A rover's battery rests in a shallow sheet cradle and must stay there on rough ground. Two of these hold it down, and both come off when the battery is changed.

- Battery: 156 mm across, 95 mm high, 3.85 kg, with square top edges.
- A foam pad, 10 mm thick when free, 25 mm wide and 136 mm long, goes on top of the battery and should be pressed to about 7 mm.
- Under the cradle two frame tubes take ST3.5 screws from above, 90 mm either side of the battery's middle. The cradle's edge is at 99 mm.
- Jolts: 3 g upward, shared by the two.
- No sharp edge may touch the battery's case.
- Needed: two a year.

A 3 g jolt lifts with 3.85 × 9.81 × 3 = 113 N, so each strap holds 57 N and each foot 28 N. The screw is about 10.5 mm from the leg. Across the 4 mm hole, a foot 25 mm wide and 1 mm thick sees 28 × 10.5 / (21 × 1² / 6) = 84 MPa, less than half the yield of 5052-H32.

The top is bent harder. With 57 N spread along the pad's 136 mm, its span of 157 mm would see 57 × (157 / 4 - 136 / 8) = 1268 N mm if its ends could turn freely. Reckoned as a frame with hinged feet, the legs take about 585 N mm of that at the corners. The middle keeps 683 N mm, or 683 / (25 × 1² / 6) = 164 MPa, against a yield of 193 MPa. So 1 mm sheet does, but with little to spare.

The strap is a hat section, cut by laser and folded four times. Inside it is 157 mm wide, half a millimetre clear of the battery on each side. It is 102 mm high, which presses the foam to 7 mm and keeps the upper bends above the case's square edges.

On rough ground the battery can shift that half millimetre and rub on the legs. Edges left square by the laser would touch its case there and fail the need for no sharp edge, so the strip's long edges are deburred and rounded to 0.3 mm on both faces before it is folded.

The width matches the pad's 25 mm. The feet end at 99 mm, flush with the cradle's edge, and the only holes are the two for the screws.

The part in build123d (millimetres):

```python
"""Battery strap."""

from build123d import *

FRONT_Y = 100  # from the battery's middle to the outer face of each frame tube
TUBE = 20
BEAM_Y = FRONT_Y - TUBE / 2  # the middle of each frame tube, where the screws go
SHEET_T, SHEET_R = 1, 1.5  # the sheet's thickness, and the inner radius of its bends
PASS = 4
BATTERY = (220, 156, 95)
STRAP_W = 25
EDGE_R = 0.3  # rounds the long cut edges, which the battery can rub on
FOAM_SEATED = 7


def folded(path, thickness, radius, plane):
    """The section of a sheet with square bends: path is one face, and the metal lies to its left."""
    points = [Vector(p) for p in path]
    ways = [(b - a).normalized() for a, b in zip(points, points[1:])]
    left = [Vector(-w.Y, w.X) * thickness for w in ways]
    other = [p + shift for p, shift in zip(points, [left[0], *(a + b for a, b in zip(left, left[1:])), left[-1]])]
    with BuildSketch(plane) as section:
        Polygon(*points, *other[::-1], align=None)
        for k, (a, b) in enumerate(zip(ways, ways[1:]), 1):
            inner, outer = (other[k], points[k]) if a.cross(b).Z > 0 else (points[k], other[k])
            fillet(section.vertices().sort_by_distance(inner)[0], radius)
            fillet(section.vertices().sort_by_distance(outer)[0], radius + thickness)
    return section.sketch


half, top, tip = BATTERY[1] / 2 + 0.5, BATTERY[2] + FOAM_SEATED, FRONT_Y - 1
with BuildPart() as strap:
    extrude(folded([(-tip, 0), (-half, 0), (-half, top), (half, top), (half, 0), (tip, 0)], SHEET_T, SHEET_R, Plane.YZ), STRAP_W / 2, both=True)
    sides = strap.edges().group_by(Axis.X)
    fillet([*sides[0], *sides[-1]], EDGE_R)
    with BuildSketch():
        with Locations((0, -BEAM_Y), (0, BEAM_Y)):
            Circle(PASS / 2)
    extrude(amount=SHEET_T, mode=Mode.SUBTRACT)

result = strap.part
```
